This part closes the root of a removable drone wing and carries the wing's half of an electrical connector, which must mate blind as the wing slides on. Coordinates run from the nose station on the boom's axis: x aft, y to the right, z up.

- The pod's face is at y 149.9; the wing shell begins at y 151.8. The end section is Eppler 205, chord 230, leading edge at x 269, z 21, set at 1.3°.
- Two tubes pass: 10 mm at x 314, z 24.5, and 8 mm at x 415, z 22.
- Two tongues from the pod pass, 10 wide and z 19.4 to 24.4, at x 295 and 430.
- The pod's socket stands in a sleeve 25.7 x 10.7 outside, centred on x 365, z 24.5, ending at y 159.7.
- The wing's plug is 23 x 8, its body from y 159.9 to 169.9, with a nose that enters the socket by 6.
- Behind is a wiring channel from x 350 to 380.
- Six are needed yearly.

Blind mating is the main task. The tubes and tongues guide the wing: the tubes have 0.15 mm of play on each side in the rib, the tongues 0.3 mm. The plug is glued in while mated, with the wing on its tubes, and so sits in line with its socket; glued in beforehand, it could sit askew. A sleeve passes over the pod's sleeve with 0.4 mm of play on each side and a 0.4 mm lead-in. That is more than the tongues allow, so the sleeve is only a second guard and doesn't centre the plug. The sleeves overlap by 9.6 mm and the plug's nose enters by only 6, so they engage more than 2 mm before the plug enters.

Further in, the sleeve narrows to hold the plug's body with 0.15 mm for glue on each side. A 1.6 mm end wall with a 19.5 mm opening backs the plug and lets the leads through. Outside, the sleeve is 28.9 mm wide, which fits the 30 mm channel.

The plate is 1.6 mm thick, with tube holes 0.3 mm over size and tongue slots 0.3 mm wider on each side. It is a PETG print, laid flat with the sleeve upward.

The model, in CadQuery:

```python
"""Right root rib."""

import math
import cadquery as cq

BOND, SEAM = 0.2, 0.1  # glue lines: in a seat, and between two flat ends
SLIDE = 0.3  # play of a tube in its bore
EDGE = 0.8  # trailing edges
LEAD_IN = 0.4  # chamfer on tubes and on the holes that they enter
FAR = 400  # reach of a cut that goes right through
INSERT_L = 5
E205_UPPER = [(1, 1.6), (4, 3.5), (10, 5.55), (20, 7.45), (34, 8.2), (50, 7.15), (70, 4.5), (85, 2.3), (100, 0)]  # Eppler 205
E205_LOWER = [(1, -1.2), (4, -1.85), (10, -2.3), (20, -2.45), (34, -2.2), (50, -1.75), (70, -1.15), (85, -0.65), (100, 0)]
ROOT_Y = 150
ROOT_X, ROOT_CHORD, WING_Z = 269, 230, 21
WING_DROP = 2.2  # incidence: per cent of the chord
ROOT_PLATE = 1.6
MAIN_SPAR = dict(d=10, x=314, z=24.5)
REAR_SPAR = dict(d=8, x=415, z=22)
CHANNEL_X = 365
LOCKS_X = (295, 430)
TONGUE_Z = 19.4
TONGUE_W = 10
CONNECTOR_Z, CONNECTOR_SIZE = 24.5, (23, 8)  # six-pin MPX plug at each wing's root
CONNECTOR_WALL, CONNECTOR_PLAY, CONNECTOR_SHOULDER = 1.2, 0.4, 1.75  # each half is glued in a sleeve, against a shoulder
PLUGS = {  # along x, along y, the socket's height, how deep the plug goes in, the plug's grip
    "wing": (*CONNECTOR_SIZE, 10, 6, 10),  # MPX, six pins
}


def curve(knots, values):
    """The natural cubic spline through the values, as a function."""
    steps = [b - a for a, b in zip(knots, knots[1:])]
    slopes = [(b - a) / h for a, b, h in zip(values, values[1:], steps)]
    rows = [(0, 0)]
    for k in range(1, len(steps)):
        pivot = 2 * (steps[k - 1] + steps[k]) - steps[k - 1] * rows[-1][0]
        rows.append((steps[k] / pivot, (6 * (slopes[k] - slopes[k - 1]) - steps[k - 1] * rows[-1][1]) / pivot))
    bends = [0]
    for factor, rest in reversed(rows):
        bends = [rest - factor * bends[0]] + bends

    def at(t):
        k = min(max(sum(knot <= t for knot in knots) - 1, 0), len(steps) - 1)
        b = (t - knots[k]) / steps[k]
        a = 1 - b
        return a * values[k] + b * values[k + 1] + ((a**3 - a) * bends[k] + (b**3 - b) * bends[k + 1]) * steps[k] ** 2 / 6

    return at


def profile(upper, lower, length):
    """Height of a round-nosed section at s, which runs from -1 (lower trailing edge) to 1 (upper); s squared is the share of the length."""
    knots = [-math.sqrt(x / length) for x, _ in reversed(lower)] + [0] + [math.sqrt(x / length) for x, _ in upper]
    return curve(knots, [z for _, z in reversed(lower)] + [0] + [z for _, z in upper])


def spread(first, last, count):
    return [first + (last - first) * k / (count - 1) for k in range(count)]


E205 = profile(E205_UPPER, E205_LOWER, 100)


def wing_foil(s):
    return E205(s) - WING_DROP * s * s


def foil_point(foil, chord, s):
    """A point (x, z) of a section whose leading edge is at the origin."""
    return chord * s * s, chord * foil(s) / 100 + EDGE / 2 * s * abs(s)


def root_sheet(y):
    """A plate of the wing's root section from y outward, with holes for the spars."""
    points = [foil_point(wing_foil, ROOT_CHORD, s) for s in spread(-1, 1, 29)]
    sheet = (
        cq.Workplane("XZ", origin=(ROOT_X, y, WING_Z))
        .spline(points, parameters=list(range(len(points))))
        .close()
        .extrude(-ROOT_PLATE)
    )
    for spar in (MAIN_SPAR, REAR_SPAR):
        bore = cq.Workplane("XZ").center(spar["x"], spar["z"]).circle((spar["d"] + SLIDE) / 2).extrude(FAR, both=True)
        sheet = sheet.cut(bore)
    return sheet


# the socket's back, where it meets the plug, the plug's back
CONNECTOR_BACK = ROOT_Y - SEAM
CONNECTOR_FRONT = CONNECTOR_BACK + PLUGS["wing"][2]
CONNECTOR_Y = (CONNECTOR_BACK, CONNECTOR_FRONT, CONNECTOR_FRONT + PLUGS["wing"][4])
CONNECTOR_SEAT = SLIDE / 2


def connector_sleeve(*steps):
    """The MPX plug's outline from station to station, given as (y, grown by)."""
    outlines = [
        cq.Workplane("XZ", origin=(CHANNEL_X, y, CONNECTOR_Z)).rect(*(size + 2 * grow for size in CONNECTOR_SIZE)).val()
        for y, grow in steps
    ]
    return cq.Workplane(obj=cq.Solid.makeLoft(outlines, True))


def connector_wire_hole():
    """The leads pass between two shoulders, with their plugs on."""
    return (
        cq.Workplane("XZ")
        .center(CHANNEL_X, CONNECTOR_Z)
        .rect(CONNECTOR_SIZE[0] - 2 * CONNECTOR_SHOULDER, CONNECTOR_SIZE[1] + 2 * CONNECTOR_SEAT)
        .extrude(FAR, both=True)
    )


TONGUE_SLOT_Z = (TONGUE_Z, TONGUE_Z + INSERT_L + SLIDE)
RIB_OUT_Y = ROOT_Y + BOND / 2 + ROOT_PLATE


def make_right_root_rib():
    """Its sleeve passes over the pod's. The MPX plug is glued in it while mated, with the wing on its spars."""
    (_, front, back), start = CONNECTOR_Y, RIB_OUT_Y - ROOT_PLATE
    mouth, neck = CONNECTOR_SEAT + CONNECTOR_WALL + CONNECTOR_PLAY, front + SLIDE + CONNECTOR_WALL + CONNECTOR_PLAY
    wide, narrow = mouth + CONNECTOR_WALL, CONNECTOR_SEAT + CONNECTOR_WALL

    rib = root_sheet(start).edges("%CIRCLE").chamfer(LEAD_IN)

    bottom, top = TONGUE_SLOT_Z[0] - SLIDE, TONGUE_SLOT_Z[1]
    locks = (
        cq.Workplane("XZ")
        .pushPoints([(x, (bottom + top) / 2) for x in LOCKS_X])
        .rect(TONGUE_W + 2 * SLIDE, top - bottom)
        .extrude(FAR, both=True)
    )
    sleeve = connector_sleeve((RIB_OUT_Y, wide), (front + 1, wide), (neck + 1, narrow), (back + ROOT_PLATE, narrow))
    room = connector_sleeve(
        (start, mouth + LEAD_IN), (start + LEAD_IN, mouth), (front + SLIDE, mouth), (neck, CONNECTOR_SEAT), (back, CONNECTOR_SEAT)
    )
    return rib.cut(locks).union(sleeve).cut(room).cut(connector_wire_hole())


result = make_right_root_rib()
```
